A valve stem slides inside a fixed sleeve and must not turn, because a thin welded bellows hangs on it. This small part stops the turning. Radii are from the stem's axis.

- Sleeve: bronze, 32 mm bore, 40 mm outside. Its radial hole is 5 mm wide from outside down to radius 16.8 mm, then 4 mm wide to the bore.
- Stem: stainless, outside radius 15.97 mm, with a lengthwise keyway 4 mm wide, floor at radius 14 mm.
- The bellows moves close around the sleeve, so nothing may stand out beyond radius 20 mm.
- Load: up to 160 N sideways from the keyway. Motion: 42 mm along it, at least 10,000 cycles, greased.
- It must stay put without any access after assembly. Air, 150 °C at bake-out.

The hole is stepped, so a stepped pin can be pressed in from outside until it meets the shoulder, and it can't then travel inwards onto the stem. The shank is 5.04 mm, knurled for the press fit, and 3 mm long. Its outer end finishes at radius 19.8 mm, just under the sleeve's surface and clear of the bellows.

The plain tip is 3.9 mm wide and 2.5 mm long. It reaches radius 14.3 mm, so it bears on the keyway's walls over about 1.2 mm and stays 0.3 mm off the floor. With 0.1 mm of play in the keyway the stem can turn only about 0.2° either way.

160 N over the tip's 11.9 mm² is 13 MPa in shear. Wear matters more than strength, hence aluminium bronze CuAl10, which is harder than tin bronze and still runs well on stainless steel. The pin is turned from bar, with small lead-in chamfers on shank and tip.

The model, in CadQuery:

```python
"""Guide pin. Its knurled shank is pressed onto a shoulder in the sleeve; its plain tip runs in the stem's keyway and keeps the bellows from twisting.

z = 0 is the shank's outer end, at radius 19.8 mm from the stem's axis; +Z points inwards to that axis.
"""

import cadquery as cq

BREAK = 0.3
SLIP = 0.1  # play of the tip in the keyway
PRESS = 0.04  # interference of press fits
PIN_D = 5
PIN_L = 5.5
PIN_SHANK_L = 3
KEYWAY_W = 4

shank, tip = (PIN_D + PRESS) / 2, (KEYWAY_W - SLIP) / 2

result = (
    cq.Workplane("XY")
    .circle(shank)
    .extrude(PIN_SHANK_L)
    .faces(">Z")
    .edges()
    .chamfer(BREAK / 2)
    .faces(">Z")
    .workplane()
    .circle(tip)
    .extrude(PIN_L - PIN_SHANK_L)
    .faces(">Z")
    .edges()
    .chamfer(BREAK)
)
```
